When a rack drawer is shut, this bracket on each side ties it to the rack ear and hides the slide's open end. Take the inside of the drawer's wall as x = 0, the ear's front face as y = 0 and mid-height as z = 0. The wall starts at y = 19, and its bends begin at z = -17.7 and +15.8. It has a 4 mm rivet at y 50, z -3.75 and an M3 screw at y 29, z +10.25. A captive M4 screw, in a ferrule that needs a 6 mm hole, sits at x = 29.05, z = 0 and pulls with 90 N. Rack screws with heads up to 14 mm across are at the same x, 15.875 above and below. The slide's mouth spans x 1.2 to 14.3, z -17.3 to +9.8. Everything stays within 21.8 of mid-height. We need 6,000 a year.

The pull runs from the screw, round a corner, to the wall, so the piece is an angle in bending. I stamp it from 2 mm DC01 and powder coat it. At 90 N the leg carries 90 × 30 Nmm. Through two 3.4 mm screw holes it has 24.7 × 2² / 6 = 16.5 mm³. That is 164 MPa, against a yield taken as 210.

The front is 39 mm high as far as x = 17.5, which covers the slide's mouth. Beyond that a 15 mm tongue passes between the rack screw heads with 1.4 mm to spare on each side. The leg lies inside the wall and runs to y = 58, past both fixings. It narrows to 31.5 mm behind y = 17, so it clears the wall's bends.

Both fixing holes are repeated above and below mid-height, so one pressing, turned over, serves left and right.

The model, in FreeCAD:

```python
"""Wing. One shape for both sides, so its holes come in pairs; the origin is at mid-height, in line with the inside of the drawer's wall."""

import FreeCAD as App
import Part
from FreeCAD import Vector

T = 1.2  # sheet; every bend has an inside radius of one thickness
CLEAR_M3 = 3.4
RIVET_HOLE = 4.2
WIDTH = 438
HEIGHT = 43.5
MID = HEIGHT / 2
WALL_X = WIDTH / 2
RACK_X = 465.1 / 2
RAIL_DEEP = 12.7
RAIL_ROOM = 0.4  # for powder and bends; the slide takes up 0.8 over its thickness
RAIL_Z = 18
RAIL_X = WALL_X - T
INNER_RIVETS = [50, 115, 220]
DRAWER_X = RAIL_X - RAIL_DEEP - RAIL_ROOM
FACE_Y, REAR_Y = 19, 247.5
INSIDE_X = DRAWER_X - T
WING_X, WING_H, WING_R = 221, 39, 1.5
WING_T = 2  # bears a full pull on its knob
LEG_FROM, LEG_TO, LEG_H, LEG_ROOT = 17, 58, 31.5, 1  # lies inside the drawer's wall, on a rail rivet and the adapter panel's screw
TAB_X, TAB_H, TAB_ROOT = 240, 15, 4  # each wing's tab lies on an ear, between the rack screws
FERRULE_HOLE = 6
PANEL_SCREW_IN, PANEL_SCREW_Z = 10, 32
PANEL_SCREW_Y = [FACE_Y + PANEL_SCREW_IN, REAR_Y - PANEL_SCREW_IN]
SIDES = (-1, 1)

PANEL_ENDS = [(y, PANEL_SCREW_Z) for y in PANEL_SCREW_Y]
RAIL_HOLES = [(y, RAIL_Z) for y in INNER_RIVETS]
WING_HOLES = {d: [(y, s * (z - MID)) for s in SIDES] for d, (y, z) in ((CLEAR_M3, PANEL_ENDS[0]), (RIVET_HOLE, RAIL_HOLES[0]))}


def prism(points, direction):
    """Closed polygon, extruded."""
    return Part.Face(Part.makePolygon(points + points[:1])).extrude(direction)


def fillet_at(solid, radius, points):
    """Fillet the edges that pass through the points."""
    spots = [Part.Vertex(p) for p in points]
    edges = [e for e in solid.Edges if any(e.distToShape(v)[0] < 1e-5 for v in spots)]
    return solid.makeFillet(radius, edges)


def wing_outline(shoulder, tip, height, root):
    """One arm of a wing: full height as far as the shoulder, then a tongue."""
    h, H = height / 2, WING_H / 2
    outline = [
        (-WING_T, -H), (shoulder, -H), (shoulder, -h), (tip, -h),
        (tip, h), (shoulder, h), (shoulder, H), (-WING_T, H),
    ]
    arm = prism([Vector(x, -LEG_TO, z) for x, z in outline], Vector(0, 2 * LEG_TO, 0))
    arm = fillet_at(arm, root, [Vector(shoulder, 0, s * h) for s in SIDES])
    return fillet_at(arm, WING_R, [Vector(x, 0, s * z) for x, z in ((shoulder, H), (tip, h)) for s in SIDES])


tip = TAB_X - INSIDE_X
profile = [(-WING_T, -WING_T), (tip, -WING_T), (tip, 0), (0, 0), (0, LEG_TO), (-WING_T, LEG_TO)]
wing = prism([Vector(x, y, -WING_H / 2) for x, y in profile], Vector(0, 0, WING_H))
wing = fillet_at(wing, WING_T, [Vector(0, 0, 0)])
wing = fillet_at(wing, 2 * WING_T, [Vector(-WING_T, -WING_T, 0)])

tab = wing_outline(WING_X - INSIDE_X, tip, TAB_H, TAB_ROOT)
leg = wing_outline(LEG_FROM, LEG_TO, LEG_H, LEG_ROOT).rotated(Vector(0, 0, 0), Vector(0, 0, 1), 90)
wing = wing.common(tab).common(leg)

wing = wing.cut(Part.makeCylinder(FERRULE_HOLE / 2, WING_T, Vector(RACK_X - INSIDE_X, -WING_T, 0), Vector(0, 1, 0)))
for d, spots in WING_HOLES.items():
    for y, z in spots:
        wing = wing.cut(Part.makeCylinder(d / 2, WING_T, Vector(-WING_T, y, z), Vector(1, 0, 0)))

result = wing.removeSplitter()
Part.show(result)
```
